A hand-drawn rod measures how far out a car wheel's rim lies, and at what radius. Positions are from its inner end, pushed home, in mm.
- Slides 190 outwards and swivels in two plain plastic bushes, 18.08 bore, at 267 to 284 and 402 to 419.
- 0 to 18: a sleeve of 18.1 bore drives the two pickups. It passes on up to 22 N of spring thrust and the rod's rotation, so it may not slip.
- 425 to 457: the hub of a measuring arm, 18.03 bore, closed at its outer end except for a 6.6 hole. It may not slip either, and it must come off for service.
- Hand load: 50 N across the rod, at most 270 beyond the front bush.
- The fitter wants to read the distance by eye as well, every 5 mm.
- It should feel light in the hand. Wet gloves and brake dust. 2,000 a year.

The bushes settle the 18 mm diameter, which leaves weight, grip and the scale to choose. In aluminium 6061-T6 the rod weighs 0.3 kg; steel would weigh nearly 0.9. The hand load bends it with 50 x 270 = 13.5 Nm, about 26 MPa, so aluminium is strong enough. 

A flat is milled along the whole length, 7.5 mm from the axis. It does two jobs: a set screw in the arm's hub bears on it, so the arm cannot turn, and it gives a 10 mm wide face for the scale. There are 39 engraved marks, 5 mm apart and alternately long and short. Without figures the fitter would have to count up to 38 steps to read a distance, so the long marks are numbered in centimetres, 1 to 19 from the second long mark inwards. The figures are 3 mm high and stand in the 4 mm gaps between the marks, each on the outer side of its own mark, so that it is already in sight when the mark comes out. A figure gives the hub's distance from the edge at which the rod is read.

The outer end has an M6 thread, 18 mm deep, for the screw that holds the arm and lets it come off. At the inner end a 4 mm cross hole, 9 mm in, takes a spring pin through the sleeve. A pin carries both thrust and rotation without slip.

The model, in FreeCAD:

```python
"""Gauge rod."""

import FreeCAD as App
import Part
from FreeCAD import Vector

STROKE = 190
ARM_X = 473
ROD_X = 48
ROD_D = 18
ROD_LENGTH = 457
ROD_FLAT = 7.5
ROD_THREAD = 18
TICK, TICK_PITCH, TICK_LONG = (1, 0.3), 5, (7, 4)
ROD_PIN = 9
DIGIT_PITCH = 2.4
STROKES = [  # of digits 1.8 wide and 3 high: middle, size, and the digits that have the stroke
    ((0, 1.3), (1.8, 0.4), "02356789"),
    ((0, 0), (1.8, 0.4), "2345689"),
    ((0, -1.3), (1.8, 0.4), "0235689"),
    ((-0.7, 0.65), (0.4, 1.7), "045689"),
    ((0.7, 0.65), (0.4, 1.7), "01234789"),
    ((-0.7, -0.65), (0.4, 1.7), "0268"),
    ((0.7, -0.65), (0.4, 1.7), "013456789"),
]


def ticks():
    """Place along the rod and length of each tick of the distance scale."""
    return [(ARM_X - ROD_X - TICK_PITCH * k, TICK_LONG[k % 2]) for k in range(STROKE // TICK_PITCH + 1)]


def digits():
    """Each digit of the centimetre figures, with its place across and along the rod."""
    return [
        (digit, DIGIT_PITCH * (k - (len(str(cm)) - 1) / 2), z + TICK_PITCH / 2)
        for cm, (z, _) in enumerate(ticks()[2::2], 1)
        for k, digit in enumerate(str(cm))
    ]


def slot(z, length):
    """Round-ended groove of one tick, its end centres length apart."""
    y, r = length / 2, TICK[0] / 2
    a = Vector(ROD_FLAT, -y, z - r)
    b = Vector(ROD_FLAT, y, z - r)
    c = Vector(ROD_FLAT, y, z + r)
    d = Vector(ROD_FLAT, -y, z + r)
    outline = Part.Wire([
        Part.LineSegment(a, b).toShape(),
        Part.Arc(b, Vector(ROD_FLAT, y + r, z), c).toShape(),
        Part.LineSegment(c, d).toShape(),
        Part.Arc(d, Vector(ROD_FLAT, -y - r, z), a).toShape(),
    ])
    return Part.Face(outline).extrude(Vector(-TICK[1], 0, 0))


rod = Part.makeCylinder(ROD_D / 2, ROD_LENGTH)
flat = Part.makeBox(ROD_D, 2 * ROD_D, ROD_LENGTH, Vector(ROD_FLAT, -ROD_D, 0))
rod = rod.cut(flat)

scale = Part.makeCompound([slot(z, length) for z, length in ticks()])
rod = rod.cut(scale)

for (x, y), (width, height), users in STROKES:  # the figures, as deep as the marks
    strokes = [
        Part.makeBox(
            TICK[1], width, height,
            Vector(ROD_FLAT - TICK[1], across + x - width / 2, along + y - height / 2),
        )
        for digit, across, along in digits()
        if digit in users
    ]
    rod = rod.cut(Part.makeCompound(strokes))

top = Vector(0, 0, ROD_LENGTH)
down = Vector(0, 0, -1)
rod = rod.cut(Part.makeCylinder(5 / 2, ROD_THREAD + 4, top, down))
rod = rod.cut(Part.makeCylinder(6 / 2, ROD_THREAD, top, down))
pin = Part.makeCylinder(4 / 2, 2 * ROD_D, Vector(-ROD_D, 0, ROD_PIN), Vector(1, 0, 0))
rod = rod.cut(pin)

result = rod.removeSplitter()
Part.show(result)
```
